Two steel rods reach under a table and press up against it to steady a hanging table tennis robot. Each needs a foot that is set to the table's thickness by hand.

- Datum: the rod's upper end face, z up. The rod is 12 mm in diameter, vertical and straight for 57 mm below that face. Its end is tapped M8 x 1.25, 32 mm deep.
- The table's underside lies between z 8.5 and z 21.5.
- Normal push is 35 N; it rises to 180 N when somebody leans on the robot.
- The setting must hold through the shaking of play.
- The table's painted or bare wooden underside must not be marked.
- Two per robot, 6,000 a year.

The tapped rod suggests a screw foot, so I mould TPE round the head of a standard M8 x 30 hexagon bolt. The hexagon stops the soft body from turning on the steel, and 1.9 mm of TPE covers it toward the table.

The body is 35 mm high, with a 30 mm head to press on and to turn by hand. Below it a skirt about 21 mm across slides over the rod. Its bore is 11.6 mm on a 12 mm rod, and this grip holds the setting without a lock nut.

The bore is 27 mm deep, which leaves room for the contact face to go down to z 8. In a plainly tapped rod the bolt would not allow it: a standard M8 bolt may lack full thread for up to 4 mm under its head, and the head's underside lies 7.2 mm below the contact face. The foot could therefore jam at z 11.2, 2.7 mm short of the thickest table. So I ask the rod's designer to counterbore the mouth of its thread, 8.5 mm wide and 3.5 mm deep. This takes in all but 0.5 mm of the 4 mm, and at z 8 the head's underside still stands 0.8 mm above the rod, so the foot reaches z 8.

Screwed up to z 29, the skirt still covers 6 mm of rod and, with the counterbore, nearly 5 mm of thread remain engaged. At the thinnest table, z 21.5, about 12 mm are engaged.

The model, in CadQuery:

```python
"""Rod tip. Its skirt grips the rod, so that the height stays set.

z = 0 is the skirt's lower end, which lies 6 mm below the rod's end face (the brief's datum) when the foot is screwed up to the brief's z 29.
ROD_END, TIP_LOW and TIP_HIGH are heights above the robot's underside in that position.
"""

from math import cos, radians, tan
import cadquery as cq

SOFT_GRIP = 0.4
ROD = 12
ROD_END = 199
TIP_LOW, TIP_HIGH = 193, 228
TIP_TRAVEL = 21  # down to the brief's z 8; for this the rod's thread needs a counterbore, 8.5 wide and 3.5 deep
TIP_BOLT = 30
TIP_BOLT_Z = 27.8


def lean(height, draft):
    return height * tan(radians(draft))


def make_tip_bolt():
    head = cq.Workplane("XY").transformed(rotate=(0, 0, 30)).polygon(6, 13 / cos(radians(30))).extrude(5.3)
    return cq.Workplane("XY").circle(4).extrude(-TIP_BOLT).faces("<Z").chamfer(0.8).union(head)


high, bore, floor = TIP_HIGH - TIP_LOW, (ROD - SOFT_GRIP) / 2, ROD_END - TIP_LOW + TIP_TRAVEL
result = (
    cq.Workplane("XZ")
    .polyline([
        (bore, 0.6), (bore + 0.6, 0), (10.4, 0), (10.8, high - 8), (15, high - 7.5),
        (14.8, high), (0, high), (0, floor), (bore - lean(floor, 0.55), floor),
    ])
    .close()
    .revolve(360, (0, 0, 0), (0, 1, 0))
    .edges("%CIRCLE").edges(cq.selectors.RadiusNthSelector(-1)).fillet(1.2)
    .faces(">Z").edges("%CIRCLE").fillet(1.5)
    .faces("<Z").edges("%CIRCLE").edges(cq.selectors.RadiusNthSelector(-1)).fillet(0.8)
    .cut(make_tip_bolt().translate((0, 0, TIP_BOLT_Z)))
)
```
